On a motorcycle's brake lever, a hollow screw holds the end of the cable's sheath and takes up slack by hand. 100,000 are needed a year.

- It screws into an M8 × 1.25 thread 19 mm long in the lever's mount. A lock ring 5 mm thick runs on it, outside the mount.
- It must move out at least 8 mm from fully in, with 8 mm of thread still engaged.
- The sheath end is 8 mm in diameter and pushes with up to 820 N toward the mount.
- The 2 mm wire passes through and leaves the inner end at up to 8° under full load, and up to 12° when slack.
- The wire must go in sideways, because its ends don't fit through.
- Wet, muddy use; black.

Everything but the slit and the ribs is round, so the piece is turned from ribbed 6061-T6 bar, slit last and anodised black. The bar's ribs give the fingers their grip, with no knurling.

The stem is 24 mm long: 5 mm for the ring and 19 mm for the mount. Backed out 10 mm, it still has 9 mm inside, or 8 mm of thread after the tip's chamfer.

The knob is 10.5 mm across and 9 mm long, with a sheath seat 8.2 mm wide and 6.5 mm deep. The wall there is thin, 0.85 mm between ribs, but the thrust goes into the 2.5 mm floor. The weakest section is the 6.3 mm thread relief: less the 3.5 mm bore and the 3 mm slit it has about 17 mm², so 820 N gives about 48 MPa on average.

At the tip the bore opens in an R12 bell mouth, up to 14.5°, so the wire does not bend over an edge.

CAD program (FreeCAD, mm):

```python
"""Adjuster. The knob's shoulder is on z = 0 and the stem points up; the slit opens to +Y."""

import math

import FreeCAD as App
import Part
from FreeCAD import Vector

SLIT_W = 3  # loading slit of mount, lock ring and adjuster, for a 2 mm wire
THREAD_D = 8
STEM_L, STEM_CHAMFER, RELIEF_D, RELIEF_W, WIRE_BORE = 24, 1, 6.3, 2, 3.5
BELL_R, BELL_L = 12, 3  # bell mouth in the stem's tip, which the wire runs over
KNOB_D, KNOB_L, KNOB_RIBS = 10.5, 9, 30
SHEATH_D, SHEATH_DEPTH = 8.2, 6.5  # seat for the standard 8 mm sheath end
RIB_DEPTH, CHAMFER = 0.3, 0.5
BELL_D = WIRE_BORE + 2 * (BELL_R - math.sqrt(BELL_R**2 - BELL_L**2))


def ribs(diameter, count):
    """Section of the ribbed bar that gives the fingers their grip."""
    points = []
    for k in range(2 * count):
        radius = diameter / 2 - RIB_DEPTH * (k % 2)
        angle = math.pi * k / count
        points.append(Vector(radius * math.cos(angle), radius * math.sin(angle), -STEM_L))
    return points


half_angle = math.asin(BELL_L / BELL_R) / 2
bell = Part.Arc(
    Vector(0, WIRE_BORE / 2, STEM_L - BELL_L),
    Vector(
        0,
        WIRE_BORE / 2 + BELL_R * (1 - math.cos(half_angle)),
        STEM_L - BELL_L + BELL_R * math.sin(half_angle),
    ),
    Vector(0, BELL_D / 2, STEM_L),
).toShape()

# The knob's two chamfers run on outwards until they meet; the ribbed bar trims them.
outline = Part.makePolygon([
    Vector(0, BELL_D / 2, STEM_L),
    Vector(0, THREAD_D / 2 - STEM_CHAMFER, STEM_L),
    Vector(0, THREAD_D / 2, STEM_L - STEM_CHAMFER),
    Vector(0, THREAD_D / 2, RELIEF_W),
    Vector(0, RELIEF_D / 2, RELIEF_W),
    Vector(0, RELIEF_D / 2, 0),
    Vector(0, KNOB_D / 2 - CHAMFER, 0),
    Vector(0, KNOB_D / 2 - CHAMFER + KNOB_L / 2, -KNOB_L / 2),
    Vector(0, KNOB_D / 2 - CHAMFER, -KNOB_L),
    Vector(0, SHEATH_D / 2, -KNOB_L),
    Vector(0, SHEATH_D / 2, -KNOB_L + SHEATH_DEPTH),
    Vector(0, WIRE_BORE / 2, -KNOB_L + SHEATH_DEPTH),
    Vector(0, WIRE_BORE / 2, STEM_L - BELL_L),
])
profile = Part.Face(Part.Wire([bell] + outline.Edges))
adjuster = profile.revolve(Vector(0, 0, 0), Vector(0, 0, 1), 360)

section = ribs(KNOB_D, KNOB_RIBS)
ribbed_bar = Part.Face(Part.makePolygon(section + section[:1])).extrude(Vector(0, 0, 2 * STEM_L))
slit = Part.makeBox(SLIT_W, KNOB_D, 2 * STEM_L, Vector(-SLIT_W / 2, 0, -STEM_L))

result = adjuster.cut(slit).common(ribbed_bar).removeSplitter()
Part.show(result)
```
